A burger press has a thin mould ring with a vertical guide tube above its centre. This part joins the two. Datum: the ring's axis and its top rim, at height 0.

- Ring: 102 mm outside, 0.8 mm wall, both edges of the rim chamfered 0.2 mm, so 0.4 mm of it is flat. The part rests on it at two opposite places and must not overhang it.
- Guide tube: 12.5 mm outside at its foot, on the axis, ending at height 0. A 14 mm shoulder on the tube rests on this part's upper face.
- A 99 mm disc rises against the underside and stops at height 0 with about 2 N.
- Fingers work above it, so nothing may stand higher than 5 mm outside the tube.
- Load along the tube: up to 21 N at each press. Freeing a badly stuck patty could raise it to 200 N.
- Most of the ring's top stays open for washing.
- Dishwasher and food contact.
- Quantity: 50,000 a year.

A flat strip across the ring does this with the least metal and leaves the top open. I use 304 stainless, 25 mm wide and 2.5 mm thick, pierced and parted from strip of that width. The 12.6 mm hole gives the tube 0.1 mm of play.

At 21 N the net section beside the hole sees 10.5 × 50.6 N·mm over 12.4 × 2.5²/6, about 41 MPa. At 200 N the bare strip would yield there, so it relies on the joined tube to stiffen the hole. At the tube's shoulder, 7 mm out, the full width then averages 167 MPa against a yield of about 205 MPa. Local peaks will be higher, so that case has to be tested.

The ends follow the ring's 51 mm radius. A 1.5 mm bevel on top leaves 1 mm at the edge, which suits a laser weld to a 0.8 mm wall. The underside stays flat as the disc's stop.

CAD program (OpenSCAD, mm):

```openscad
// Bridge.

$fn = 360;

RING_D = 102;
BRIDGE_W = 25;
BRIDGE_T = 2.5;
BRIDGE_BEVEL = 1.5; // both ends slope down to the welds on the rim
SEAT_PLAY = 0.1; // of a turned end in its punched hole
GUIDE_D = 12.5;
GUIDE_SEAT = GUIDE_D + SEAT_PLAY; // the tube's foot ends flush with the underside

eps = 0.01;

module bevelled_disc() {
    rotate_extrude()
        polygon([
            [0, 0],
            [RING_D / 2, 0],
            [RING_D / 2, BRIDGE_T - BRIDGE_BEVEL],
            [RING_D / 2 - BRIDGE_BEVEL, BRIDGE_T],
            [0, BRIDGE_T]
        ]);
}

module bridge() {
    difference() {
        intersection() {
            bevelled_disc();
            translate([-RING_D, -BRIDGE_W / 2, -eps])
                cube([2 * RING_D, BRIDGE_W, BRIDGE_T + 2 * eps]);
        }
        translate([0, 0, -eps])
            cylinder(d = GUIDE_SEAT, h = BRIDGE_T + 2 * eps);
    }
}

bridge();
```
